The robot's hand control unit has a 4 m lead, 9 mm thick, that is hung up in a hank of five turns on the cabinet's rear panel. What it hangs on is your part. The hank weighs about 0.5 kg, must come off and go back with one hand, and should not swing while the robot drives.

The panel is 3 mm aluminium with two M3 threads, one 32 mm above the other. From the lower one as datum, ventilation slots begin 44 mm up. The hank is about 90 mm wide and hangs down some 230 mm below the datum. Side by side, its five turns stand about 48 mm out from the panel. The control unit's holder begins 74 mm to one side.

People brush past, so no sharp points, please. One a robot, 20 a year.

One strip can be hook, back and stop at once, so I cut it by laser from 1.9 mm 5052, 30 mm wide, and bend it four times. Anodising keeps it from marking the lead.

At the top a shelf comes 23 mm out and goes on as a horn, 48 mm long and rising at 50 degrees. Its tip stands about 55 mm from the panel, beyond the five turns, so the hank slides in against the panel and cannot creep off. Cut square, the tip would have two sharp corners right where people brush past, so the laser rounds them to 10 mm, and the lip's two to 5 mm. All edges are broken.

The foot of the strip is bent out 36 mm and ends in a 15 mm lip that points down. It sits inside the hank's loop, and its end faces no one. Alone, it would not stop the hank from swinging. The loop is at least 72 mm wide inside and the foot only 30 mm, so the hank would move 21 mm or more to either side before it touched. A foot 65 mm wide would cut that to 3.5 mm, but the outermost turn begins 39 mm from the panel, past the foot's end at 37 mm, and nothing would keep the hank from swinging out from the panel. So a loop of 4 mm elastic cord is hitched round the foot. Once the hank hangs, the same hand draws the cord round one side of all five turns and hooks it over the lip, which ties them to the foot, sideways and outward. Under the foot the lip's sides stay straight for 9 mm, so that the cord doesn't slip off over the rounded corners.

The weight, 5 N at 54 mm from the back, bends the strip with about 15 MPa. Two 3.4 mm holes in the flat back, 32 mm apart, meet the panel's threads below the slots.

The part in CadQuery (millimetres):

```python
"""Cable cleat."""

import math
import cadquery as cq

CLEARANCE = {3: 3.4, 4: 4.5, 5: 5.5, 6: 6.6, 8: 9}
CLEAT_X, CLEAT_WIDE, CLEAT_T = 192, 30, 1.9  # the strip's middle from the panel's, its width and thickness
CLEAT_LOW, CLEAT_HOOK, CLEAT_TOP, CLEAT_SHELF, CLEAT_HORN = 578, (36, 15), 661, 23, (48, 50)  # hook: reach, lip; horn: length, degrees
CLEAT_LIP_R, CLEAT_TIP_R = 5, 10  # corners of the strip's ends; the lip keeps straight sides for the cord

CLEAT_SCREWS = [(-CLEAT_X, z) for z in (CLEAT_LOW + 18, CLEAT_LOW + 50)]


def bent_strip(x, line, t, wide):
    """A sheet along a middle line in YZ, centred on x and bent at a radius of its thickness."""
    points = [cq.Vector(*p) for p in line]
    sides = [cq.Vector(-(b - a).y, (b - a).x).normalized() * (t / 2) for a, b in zip(points, points[1:])]
    shifts = [sides[0], *((a + b) * (1 / (1 + a.dot(b) / a.dot(a))) for a, b in zip(sides, sides[1:])), sides[-1]]
    outline = [p + s for p, s in zip(points, shifts)] + [p - s for p, s in zip(points, shifts)][::-1]
    strip = (
        cq.Workplane("YZ", origin=(x - wide / 2, 0, 0))
        .polyline([(p.x, p.y) for p in outline])
        .close()
        .extrude(wide)
    )
    for point, shift, before, after in zip(points[1:], shifts[1:], sides, sides[1:]):
        inward = shift * math.copysign(1, before.cross(after).z)
        for corner, radius in ((point + inward, t), (point - inward, 2 * t)):
            strip = strip.edges(cq.selectors.NearestToPointSelector((x, corner.x, corner.y))).fillet(radius)
    return strip


def cleat_line():
    """(height, distance from the panel) along the cleat's middle."""
    (reach, lip), (horn, angle), back = CLEAT_HOOK, CLEAT_HORN, CLEAT_T / 2
    tip = CLEAT_TOP + horn * math.sin(math.radians(angle)), CLEAT_SHELF + horn * math.cos(math.radians(angle))
    return [(CLEAT_LOW - lip, reach), (CLEAT_LOW, reach), (CLEAT_LOW, back), (CLEAT_TOP, back), (CLEAT_TOP, CLEAT_SHELF), tip]


def make_cable_cleat():
    """The control unit's lead hangs on its horn; the lower hook lies inside the hank's loop, and an elastic cord ties the hank to it.
    x runs along the panel from its middle, y is the height above the floor, and z points out of the panel.
    The datum, the panel's lower thread, lies at x = -192, y = 596."""
    part = bent_strip(-CLEAT_X, cleat_line(), CLEAT_T, CLEAT_WIDE)
    for end, radius in (("<Y", CLEAT_LIP_R), (">Y", CLEAT_TIP_R)):  # the lowest face is the lip's end, the highest the horn's
        part = part.faces(end).edges("not |X").fillet(radius)
    holes = cq.Workplane("XY").pushPoints(CLEAT_SCREWS).circle(CLEARANCE[3] / 2).extrude(CLEAT_T)
    return part.cut(holes)


result = make_cable_cleat()
```
